- One of four equal plates stacked on a lift's counterweight. With them it should weigh about 2.6 kg instead of 2.3 kg, against an arm of 2.93 kg. Friction, estimated at 11 N, must hold the difference and a 0.25 kg load without power.
- 800 a year.
- Datum: the weight's centre, x to the right, y to the rear. The stack lies on a flat guide plate. Two M3 screws, at (-25, 10) and (25, 10), hold both to the weight.
- At the top of the travel it rises into a window from x = -42 to 42 and y = -26.5 to 22.5. A tongue 13 mm wide, centred on x = 14, enters this window from the rear as far as y = 11.5. A 12 mm buffer at (14, 18) strikes the tongue.
- The belt's idler fills the corner left of x = -23.5 and in front of y = -13.7.
- Headroom above the guide plate is 18.5 mm, of which the buffer's give takes about 3.5 mm.

Weight in little height is the whole task, so the plate is mild steel, laser-cut from 3 mm sheet and zinc-plated against rust. It weighs about 3,050 mm² x 3 mm x 0.00785 g/mm³ = 72 g, and four give 0.29 kg. In aluminium they would give a third of that.

Without the stack, the arm with its load would outweigh the counterweight by about 0.9 kg, or 9 N, which is close to the 11 N of friction. With it, 6 N remain. Leaving one plate out shifts the balance by 0.7 N.

The outline is 80 x 45 mm, 2 mm inside the window all round. A corner notch of 21.5 x 18 mm passes the idler by 5 mm or more. The 16 mm bay at the rear clears the tongue by 1.5 mm a side.

Two plain 3.4 mm holes let M3 screws clamp the stack. A fifth plate would need 15 + 3.5 = 18.5 mm, which is all the headroom and leaves no clearance.

The part in build123d (millimetres):

```python
"""Trim plate. A stack of these brings the counterweight to within 0.3 kg of the arm's 2.9."""

from math import cos, pi, radians, sin
from typing import NamedTuple
from build123d import *

BASE_TURN = -11.5
SEAT_Z = 17
SOCKET_ANGLE, SOCKET_R, SOCKET_Z = 45, 172, 15
MAIN_H = 15
POST_Z = 6
STEM_Z = 31
RING_TOP = 33
RING_PINS = [(18, 0), (-18, 0)]
TABLE_TOP = 38
STEP_Z = 44
TOWER_TOP = 774
BAND_H = 7
SPINE_LEFT = -41
SPINE_RIGHT = 55
SPINE_WALL = 5
WEB_Y = 100
PORTS = [(46, 83), (-45.5, 79), (-45.5, 150), (24, 163)]  # screw ports
RAIL_HOLES = [754 - 60 * k for k in range(12)]
BLOCK_Y = 72
BLOCK_Z = 160.5
BUFFER_D = 12
SENSOR_X, SENSOR_Z = 21, 759
BELT_X, BELT_Y, DRIVE_Z, IDLER_Z, CLAMP_Z = -23.5, 106, 66, 771, 176  # lift belt
CLAMP_T = 4.6
CLAMP_RISE = 8.5
WEIGHT_X = 7
WEIGHT_Y = 132.5
WEIGHT_Z = 652.5
WEIGHT_W = 80
WEIGHT_L = 80
SHOE_T = 3
TRIMS = 4
TRIM_T = 3
TRIM_Y = (-24.5, 20.5)
BUFFER_X = 14
BUFFER_Y = 18
BUFFER_ROOM = 16
FEED_Y = 91
FEED_Z = 440
LUG_X = 22.5
PITCH = 3
BELT_T = 1.3
DRIVE_TEETH = 24
TOWER_MOTOR = (82, 98)
ELBOW_MOTOR = (0, 200)
WRIST_MOTOR = (6, 113)
MOTOR_PLATE_T = 3
UPPER_ARM, FOREARM, ELBOW_Z, WRIST_Z, GRIPPER_Z = 218, 204, 175, 122.5, 106
ELBOW_POSE, WRIST_POSE = 172, 22
DECK_Z = 9
DECK_T = 2
SHAFT_TOP = -2
ARM_Z = -7
BELLY_Z = -11
FORE_Z = -3
FORE_BELLY_Z = -6.5
FLANGE_Z = -24.5
SHELL_FLAT = ELBOW_Z + FLANGE_Z - WRIST_Z - 0.3
HUB_Z = WRIST_Z + DECK_Z - ELBOW_Z
FRAME_TOP = -5
FRAME_Z = -9
CHEEK_X = 50.5
BOSS_Z = -26
GUIDE_Y = 62.5
SCREW_Y = 64
SCREW_Z = -27.9
GEAR_M = 0.5
GEAR_TEETH = 32
MOTOR_TEETH = 26
GEAR_RISE = 16
GEAR_SPAN = GEAR_M * (GEAR_TEETH + MOTOR_TEETH) / 2
SLIDER_X = 18
SLIDER_Z = -19
SLIDER_H = 13.5
SLIDER_REACH = 29.5
ROOT_Y = 78.5
ROOT_Z = -34
FINGER_T = 6
UP, DOWN, LEFT, RIGHT, FRONT, BACK = Rot(0, 0, 0), Rot(180, 0, 0), Rot(0, -90, 0), Rot(0, 90, 0), Rot(90, 0, 0), Rot(-90, 0, 0)
BASE = Rot(0, 0, BASE_TURN)
SOCKET = Rot(0, 0, SOCKET_ANGLE) * Location(Plane((SOCKET_R, 0, SOCKET_Z), (0, 1, 0), (1, 0, 0)))
TOWER_DRIVE = Pos(*TOWER_MOTOR, TABLE_TOP) * Rot(0, 180, 0)
MOTOR_PLATE = Pos(*TOWER_MOTOR, TABLE_TOP - MOTOR_PLATE_T)
LIFT_DRIVE = Pos(SPINE_LEFT, BELT_Y, DRIVE_Z) * RIGHT
IDLER = Pos(SPINE_LEFT, BELT_Y, IDLER_Z) * LEFT
WEIGHT = Pos(WEIGHT_X, WEIGHT_Y, WEIGHT_Z)
CONTROLLER = Location(Plane((SPINE_RIGHT + 6, 116, 250), (0, 1, 0), (1, 0, 0)))
ARM = Pos(0, -UPPER_ARM, ELBOW_Z)
ELBOW = ARM * Rot(0, 0, ELBOW_POSE)
FORE = ELBOW * Pos(0, -FOREARM, WRIST_Z - ELBOW_Z)
WRIST = FORE * Rot(0, 0, WRIST_POSE)
GRIPPER = WRIST * Pos(0, 0, GRIPPER_Z - WRIST_Z)
ELBOW_DRIVE, WRIST_DRIVE = (Pos(*at, DECK_Z + DECK_T) * Rot(0, 180, 0) for at in (ELBOW_MOTOR, WRIST_MOTOR))
GRIP_DRIVE = Pos(CHEEK_X, SCREW_Y + GEAR_SPAN * cos(radians(GEAR_RISE)), SCREW_Z + GEAR_SPAN * sin(radians(GEAR_RISE))) * RIGHT
GRIP_BOARD = Pos(0, 25, -12) * Rot(0, 180, 0)
BRACKETS = [Pos(SPINE_RIGHT - SPINE_WALL, FEED_Y + 2.5, FEED_Z - 30) * LEFT, Pos(LUG_X, FEED_Y + 2.5, ELBOW_Z - 6) * RIGHT * Rot(0, 0, 180)]
JAWS = [Pos(s * SLIDER_X, 0, 0) for s in (1, -1)]
ROOTS = [Pos(s * SLIDER_REACH, ROOT_Y, ROOT_Z) * way for s, way in ((1, RIGHT), (-1, LEFT))]
ADD = Mode.ADD
CUT = Mode.SUBTRACT
THREAD_PITCH = {1.6: 0.35, 2: 0.4, 2.5: 0.45, 3: 0.5, 4: 0.7, 5: 0.8, 6: 1}
CLEARANCE = {1.6: 1.8, 2: 2.4, 2.5: 2.9, 3: 3.4, 4: 4.5, 5: 5.5}


def polar(r, angle):
    return r * cos(radians(angle)), r * sin(radians(angle))


def around(r, n, start=0):
    return [polar(r, start + 360 * k / n) for k in range(n)]


def both_sides(*spots):
    return [(s * x, y) for x, y in spots for s in (1, -1)]


def level(spots, z, way=UP):
    return [Pos(x, y, z) * way for x, y in spots]


def tip_r(teeth):
    return teeth * PITCH / (2 * pi) - 0.38


def disc(d, z0, z1, mode=ADD):
    with Locations((0, 0, (z0 + z1) / 2)):
        Cylinder(d / 2, abs(z1 - z0), mode=mode)


def prism(face, z0, z1, mode=ADD, taper=0):
    extrude(Pos(0, 0, z0) * face, z1 - z0, (0, 0, 1), taper=taper, mode=mode)


def outline(*corners):
    """A face through corners (x, y), or (x, y, radius) where they are rounded."""
    with BuildSketch() as face:
        Polygon(*[c[:2] for c in corners], align=None)
        for x, y, r in (c for c in corners if len(c) == 3):
            fillet(face.vertices().sort_by_distance((x, y, 0))[0], r)
    return face.sketch


CLAMPS = [Pos(BELT_X, BELT_Y + s * (tip_r(DRIVE_TEETH) + BELT_T), z) * way for s, z, way in ((-1, CLAMP_Z, BACK), (1, WEIGHT_Z + CLAMP_RISE, FRONT * Rot(0, 0, 180)))]
WEIGHT_ENDS = [Pos(0, 0, WEIGHT_L / 2), Pos(0, 0, -WEIGHT_L / 2) * Rot(0, 180, 0)]
SERVO_HOLES, FLAT_HOLES, ARM_HOLES = both_sides((15.5, 15.5), (15.5, -15.5)), around(15, 3, 90), both_sides((24, 250), (24, 271))
ARM_BOSSES, FORE_BOSSES = both_sides((29, 62), (29, 150), (29, 215)), [(-14.5, 78), (31, 78), (-21, 168), (31, 168)]
HOOD_POSTS, POST_H, SHOE_HOLES = both_sides((17, 23), (46.5, 273)), 25, both_sides((25, 10))
POST_TOP = DECK_Z + DECK_T + POST_H
CONTROLLER_HOLES, GRIP_BOARD_HOLES = both_sides((25, 40), (25, -40)), both_sides((18, 0))
BOARD_T = 1.6
CAP, BUTTON, SUNK, PAN = "ISO4762", "ISO7380", "ISO10642", "ISO7045"


class Screws(NamedTuple):
    """A set of like screws. Places lie on the tapped face, z out of it; grip is what they clamp; frames carry the set into the product."""
    kind: str
    d: float
    length: float
    grip: float
    places: list
    frames: list = [UP]

    def head_d(self):
        return {CAP: 1.5 * self.d + 1, BUTTON: 1.9 * self.d, SUNK: 2.24 * self.d, PAN: {3: 5.6}.get(self.d, 2 * self.d)}[self.kind]

    def tap(self, through=0):
        pitch = THREAD_PITCH[self.d]
        depth = self.length - self.grip + 2 * pitch
        with Locations(*self.places):
            disc(self.d, -(through or depth), 0, CUT)
            if not through:
                disc(self.d - pitch, -depth - 3 * pitch, 0, CUT)

    def clear(self, recess=0):
        with Locations(*self.places):
            disc(CLEARANCE[self.d], 0, self.grip, CUT)
            if self.kind == SUNK:
                with Locations((0, 0, self.grip - self.head_d() / 4)):
                    Cone(0, self.head_d() / 2, self.head_d() / 2, mode=CUT)
            if recess:
                disc(self.head_d() if self.kind == SUNK else round(2 * self.head_d() + 1.4) / 2, self.grip, self.grip + recess, CUT)


FINGERS = [GRIPPER * jaw * root for jaw, root in zip(JAWS, ROOTS)]
SCREWS = {
    "Post screw": Screws(CAP, 3, 10, 2.5, level(around(6, 2), POST_Z, DOWN), [BASE]),
    "Nest screw": Screws(CAP, 3, 30, STEM_Z - POST_Z, level(around(6, 2, 90), STEM_Z, DOWN), [BASE]),
    "Inner ring screw": Screws(CAP, 5, 20, 11, level(around(32.5, 8, 22.5), SEAT_Z, DOWN), [BASE]),
    "Outer ring screw": Screws(CAP, 5, 12, 3.3, level(around(52.5, 8, 22.5), SEAT_Z + MAIN_H)),
    "Base wheel screw": Screws(CAP, 4, 12, 5.5, level(around(75, 4), SEAT_Z), [BASE]),
    "Slip ring screw": Screws(CAP, 3, 6, 0, level(RING_PINS, RING_TOP)),  # their heads stand free in holes of the turntable, so the housing floats
    "Socket plate screw": Screws(BUTTON, 3, 8, 1.5, level(both_sides((26.5, 0)), 0), [BASE * SOCKET]),
    "Spine screw": Screws(CAP, 5, 20, 8.5, level(PORTS, STEP_Z, DOWN)),
    "Cap screw": Screws(CAP, 5, 20, BAND_H + 3, level(PORTS, TOWER_TOP)),
    "Rail screw": Screws(CAP, 4, 14, 9.7, [Pos(0, WEB_Y, z) * FRONT for z in RAIL_HOLES[:9:2] + RAIL_HOLES[-1:]]),
    "Tower motor screw": Screws(SUNK, 3, 6, MOTOR_PLATE_T, level(SERVO_HOLES, 0), [TOWER_DRIVE]),
    "Motor plate screw": Screws(BUTTON, 4, 8, MOTOR_PLATE_T, level([(28, -14), (28, 11)], 0), [MOTOR_PLATE]),
    "Sensor screw": Screws(BUTTON, 3, 8, 4, [Pos(SENSOR_X, WEB_Y, SENSOR_Z) * FRONT]),
    "Lift motor screw": Screws(BUTTON, 3, 8, SPINE_WALL, level(SERVO_HOLES, 0), [LIFT_DRIVE]),
    "Idler screw": Screws(BUTTON, 5, 10, 3, [UP], [IDLER]),
    "Idler plate screw": Screws(BUTTON, 4, 8, 3, level([(-24, 11), (-24, -11)], 0), [IDLER]),
    "Clamp screw": Screws(SUNK, 3, 10, CLAMP_T, level([(-7.5, y) for y in (-12, 0, 12)], 0), CLAMPS),
    "Trim screw": Screws(BUTTON, 3, 20, SHOE_T + TRIMS * TRIM_T, level(SHOE_HOLES, 0), [WEIGHT * WEIGHT_ENDS[0]]),
    "Shoe screw": Screws(SUNK, 3, 8, SHOE_T, level(SHOE_HOLES, 0), [WEIGHT * WEIGHT_ENDS[1]]),
    "Bracket screw": Screws(SUNK, 3, 6, 3, [UP], BRACKETS),
    "Controller screw": Screws(BUTTON, 3, 12, 6 + BOARD_T, level(CONTROLLER_HOLES, -6), [CONTROLLER]),
    "Blue lower screw": Screws(CAP, 4, 55, 51, [Pos(SPINE_RIGHT, 97, 183) * RIGHT]),
    "Blue upper screw": Screws(CAP, 4, 10, 5, [Pos(SPINE_RIGHT, 97, 618) * RIGHT]),
    "Grey cover screw": Screws(CAP, 4, 60, 55, [Pos(SPINE_LEFT, 97, z) * LEFT for z in (218, 658)]),
    "Block screw": Screws(CAP, 4, 10, 5.5, [Pos(x, BLOCK_Y, BLOCK_Z + z) * FRONT for x, z in both_sides((13, 13), (13, -13))]),
    "Arm screw": Screws(CAP, 4, 14, 4, level(ARM_HOLES, ARM_Z), [ARM]),
    "Arm deck screw": Screws(BUTTON, 3, 8, DECK_T, level(ARM_BOSSES, DECK_Z), [ARM]),
    "Belly screw": Screws(SUNK, 3, 10, ARM_Z - BELLY_Z, level(ARM_BOSSES[2:], ARM_Z, DOWN), [ARM]),
    "Hood post screw": Screws(SUNK, 3, 6, DECK_T, level(HOOD_POSTS, DECK_Z + DECK_T, DOWN), [ARM]),
    "Hood screw": Screws(BUTTON, 3, 16, 11, level(HOOD_POSTS, POST_TOP), [ARM]),
    "Flat motor screw": Screws(BUTTON, 3, 6, DECK_T, level(FLAT_HOLES, 0), [ARM * ELBOW_DRIVE, FORE * WRIST_DRIVE]),
    "Wheel screw": Screws(SUNK, 3, 10, 5, level(around(9.7, 3, 90), SHAFT_TOP), [ELBOW, WRIST]),
    "Capsule screw": Screws(BUTTON, 3, 6, 2, level(around(9.5, 3, 30), 3), [ELBOW, WRIST]),
    "Hub screw": Screws(CAP, 4, 16, 7.5, level(around(14, 4, 45), HUB_Z, DOWN), [ELBOW]),
    "Forearm deck screw": Screws(BUTTON, 3, 8, DECK_T, level(FORE_BOSSES, DECK_Z), [FORE]),
    "Forearm belly screw": Screws(SUNK, 3, 8, FORE_Z - FORE_BELLY_Z, level(FORE_BOSSES, FORE_Z, DOWN), [FORE]),
    "Shell screw": Screws(SUNK, 3, 25, SHELL_FLAT - DECK_Z, level([(x, FOREARM + y) for x, y in around(28, 3, 90)], DECK_Z), [FORE]),
    "Gripper screw": Screws(BUTTON, 3, 10, FRAME_TOP - FRAME_Z, level(around(9.5, 3, 30), FRAME_TOP, DOWN), [GRIPPER]),
    "Lid screw": Screws(BUTTON, 3, 6, 2.5, level(both_sides((14, 47)), FRAME_TOP), [GRIPPER]),
    "Collar screw": Screws(SUNK, 3, 8, -FRAME_TOP - 0.3, level(both_sides((17, -11)), FRAME_TOP), [GRIPPER]),
    "Housing screw": Screws(SUNK, 3, 12, 6, level([*both_sides((21, 46)), (0, -16.5)], BOSS_Z, DOWN), [GRIPPER]),
    "Grip board screw": Screws(BUTTON, 3, 6, BOARD_T, level(GRIP_BOARD_HOLES, 0), [GRIPPER * GRIP_BOARD]),
    "Grip rail screw": Screws(CAP, 3, 8, 3, level([(x, GUIDE_Y) for x in (-40, 0, 40)], FRAME_Z, DOWN), [GRIPPER]),
    "Slider screw": Screws(CAP, 3, 16, SLIDER_H, level(both_sides((5, GUIDE_Y - 7.5), (5, GUIDE_Y + 7.5)), SLIDER_Z, DOWN), [GRIPPER * j for j in JAWS]),
    "Grip motor screw": Screws(PAN, 1.6, 3, 1.4, level(both_sides((4.5, 0)), 0), [GRIPPER * GRIP_DRIVE]),
    "Camera screw": Screws(SUNK, 2, 8, FRAME_TOP - FRAME_Z, level(both_sides((7, 83)), FRAME_Z), [GRIPPER]),
    "Finger screw": Screws(CAP, 3, 12, FINGER_T, [UP], FINGERS),
}
NOTCH_X, NOTCH_Y = -11.5 - WEIGHT_X, 126 - WEIGHT_Y  # weight and shoes pass the pulleys here


def buffer_bay(width):
    """Round a buffer of the weight at the origin, and on past the weight's back."""
    with BuildSketch() as face:
        SlotCenterPoint((0, BUFFER_D / 2), (0, 0), width)
    return face.sketch


def notched_plate(half, front, back, thickness, screws, side=1):
    corners = [(NOTCH_X, front), (half, front), (half, back), (-half, back), (-half, NOTCH_Y), (NOTCH_X, NOTCH_Y)]
    with BuildPart() as plate:
        prism(outline(*[(side * x, y, 2) for x, y in corners]), 0, thickness)
        prism(Pos(side * BUFFER_X, BUFFER_Y) * buffer_bay(BUFFER_ROOM), 0, thickness, CUT)
        SCREWS[screws].clear()
    return plate.part


result = notched_plate(WEIGHT_W / 2, *TRIM_Y, TRIM_T, "Trim screw")
```
